The front of a print head must survive brushing against a wall. This part covers an 80 × 108 mm sheet-metal front; positions are from its centre, right and up as seen from behind. A nozzle face of 38 × 22 at (-2, -1), which swings 0.7° each way about the screw at (-18, -18), and a lamp window of 36 × 12 at (-2, 35) both stand 2.7 mm proud. A sensor looks out through 18 mm at (-2, -40.5). Screw heads 5.7 mm across lie at (-18, -18), (-2, 16), (-25, 35) and (21, 35), and one on an 8 mm hexagon, 2.85 high in all, near (14, -18); turning the hexagon swings the nozzles. M3 threads wait at (±32.5, ±42). A cap with two magnets must stick to the front when idle. Ink and solvent get on it; 150 a year.

The nozzles stand 2.7 mm proud, so a 3 mm plate leaves them 0.3 mm behind its face, and the wall meets steel first. The same thickness hides the tallest screw head, at 2.85.

The cap's magnets rule out the common austenitic stainless grades. Type 430 is magnetic and still stands up to ink and cleaning. The plate is laser-cut and gets only its four countersinks afterwards, so that nothing sticks out under the cap.

The nozzle window is 39.6 × 23.6 mm, 0.8 mm clear all round. The swing moves the far corner of the nozzle face, 35 mm across and 28 mm up from the pivot, by less than 0.5 mm in either direction, so it stays clear. The screw heads lie in notches that open into the windows, 8 mm across, or 11 for the one on the hexagon. The head and lamp screws can therefore be reached with the plate in place, and the plate has screws of its own. The hexagon can't be turned there, as an 8 mm socket is about 12 mm across and its notch only 11, so the plate comes off before the head is squared. The thinnest web, between a lamp screw's notch and a countersink, is 2.9 mm. The outer corners are rounded at 3 mm.

The part in CadQuery (millimetres):

```python
"""Nozzle guard, from the middle of the left edge of its back, as seen from behind: x to the right, y toward the wall, z up."""

import cadquery as cq

CLEAR = {3: 3.4, 4: 4.5, 5: 5.5, 6: 6.6, 8: 9}  # clearance holes
HEAD_W = 80
HEAD_H = 108
HEAD_T = 1.5
GUARD_T = 3
NOZZLE_X = 38
NOZZLE_Z = -1
NOZZLE = (38, 22)
NOZZLE_SCREWS = [(NOZZLE_X + u, NOZZLE_Z + v) for u, v in ((-16, -17), (16, -17), (0, 17))]
NOZZLE_PLAY = 0.8
GUARD_SCREWS = [(x, z) for x in (7.5, HEAD_W - 7.5) for z in (-42, 42)]
LAMP_Z = 35
LAMP = (36, 12)
LAMP_SCREWS = [(NOZZLE_X - 23, LAMP_Z), (NOZZLE_X + 23, LAMP_Z)]
PROBE_BLOCK_AT = (20, 117)
PROBE_U = 18
PROBE_V = 12
PROBE_THREAD = 18

PROBE_X = PROBE_BLOCK_AT[0] + PROBE_U
LOW_PROBE_Z = HEAD_T - HEAD_H / 2 + PROBE_V

guard = (
    cq.Workplane("XZ")
    .moveTo(HEAD_W / 2, 0)
    .rect(HEAD_W, HEAD_H)
    .extrude(-GUARD_T)
    .edges("|Y")
    .fillet(3)
)

# For nozzles, lamp and lower probe.
guard = (
    guard.moveTo(NOZZLE_X, NOZZLE_Z)
    .rect(NOZZLE[0] + 2 * NOZZLE_PLAY, NOZZLE[1] + 2 * NOZZLE_PLAY)
    .cutBlind(-GUARD_T)
    .moveTo(NOZZLE_X, LAMP_Z)
    .rect(LAMP[0] + 0.6, LAMP[1] + 0.6)
    .cutBlind(-GUARD_T)
    .moveTo(PROBE_X, LOW_PROBE_Z)
    .circle(PROBE_THREAD / 2)
    .cutBlind(-GUARD_T)
)

# the heads of these screws lie in notches of the windows
guard = (
    guard.moveTo(NOZZLE_X, LAMP_Z)
    .slot2D(LAMP_SCREWS[1][0] - LAMP_SCREWS[0][0] + 8, 8)
    .cutBlind(-GUARD_T)
)
for x, z in NOZZLE_SCREWS:
    guard = (
        guard.moveTo(x, z)
        .circle((11 if (x, z) == NOZZLE_SCREWS[1] else 8) / 2)
        .cutBlind(-GUARD_T)
        .moveTo(x, (z + NOZZLE_Z) / 2)
        .rect(7, abs(z - NOZZLE_Z))
        .cutBlind(-GUARD_T)
    )

# Seats for ISO 10642 heads
guard = (
    guard.copyWorkplane(cq.Workplane("ZX", origin=(0, GUARD_T, 0)))
    .pushPoints([(z, x) for x, z in GUARD_SCREWS])
    .cskHole(CLEAR[3], 2.24 * 3, 90)
)

result = guard
```
